Six steel angle brackets stand on a robot's floor frame, and each carries an M16 jack screw that pushes the robot's bed into line. Each needs a stiffener in its inner corner, 1,800 a year. The angle is 70 mm wide and 10 mm thick, and both legs offer 70 mm of inner face.

The screw runs through the middle of the upright leg, 52 mm above the foot's inner face, with a head 24 mm across. The stiffener stands at one edge of the bracket, where 23 mm are free beside the head. If the bed's own screws slip under the robot's peak turning torque, 2,450 N m over 732 mm, one jack screw pushes the upright back with 3.35 kN. Everything is steel, welded and painted.

Without help, the upright leg bends at its root: 3,350 × 52 / 1,167 mm³ = 149 MPa, which leaves little for a fitter's heavy hand. A triangular web fixes that cheaply. I laser-cut it from 8 mm S235, which welds to the angle without fuss, and tumble it before welding.

The legs are 66 mm, so 4 mm of each face stays free at the ends. The web then reaches above the screw's line and makes the root section 76 mm deep. Its outer edge sees about 15 MPa, leaving aside the twist that comes from standing at one edge.

At 8 mm thick it uses about a third of the 23 mm beside the screw head, which still turns with 15 mm to spare. The inner corner is cut off by 12 mm, to keep the web off the angle's root. A rolled 80 x 80 x 10 angle has a root radius of 10 mm, so with a cut of only 6 mm the web would ride on it and stand about 0.6 mm off both legs. The two tips end in 6 mm flats, because a sharp point would burn away in welding.

CAD program (build123d, mm):

```python
"""Gusset."""

from functools import cache
from build123d import *

GUSSET, GUSSET_T = 66, 8
CUTS = []


def note(kind, name, at, **sizes):
    CUTS.append(dict(kind=kind, name=name, at=at, **sizes))


def figure(points, corner=0):
    """A polygon, with its corners rounded if a radius is given."""
    clockwise = sum(a[0] * b[1] - b[0] * a[1] for a, b in zip(points, points[1:] + points[:1])) < 0
    with BuildSketch() as outline:
        Polygon(*(points[::-1] if clockwise else points), align=None)
        if corner:
            fillet(outline.vertices(), corner)
    return outline.sketch


def plate(outline, thick):
    note("blank", "outline", Plane.XY, outline=outline, thick=thick)
    extrude(outline, thick, dir=(0, 0, 1))


@cache
def make_gusset():
    with BuildPart() as part:
        # the corner cut of 12 clears the angle's root radius of 10
        plate(figure([(12, 0), (GUSSET, 0), (GUSSET, 6), (6, GUSSET), (0, GUSSET), (0, 12)]), GUSSET_T)
    return part.part


result = make_gusset()
```
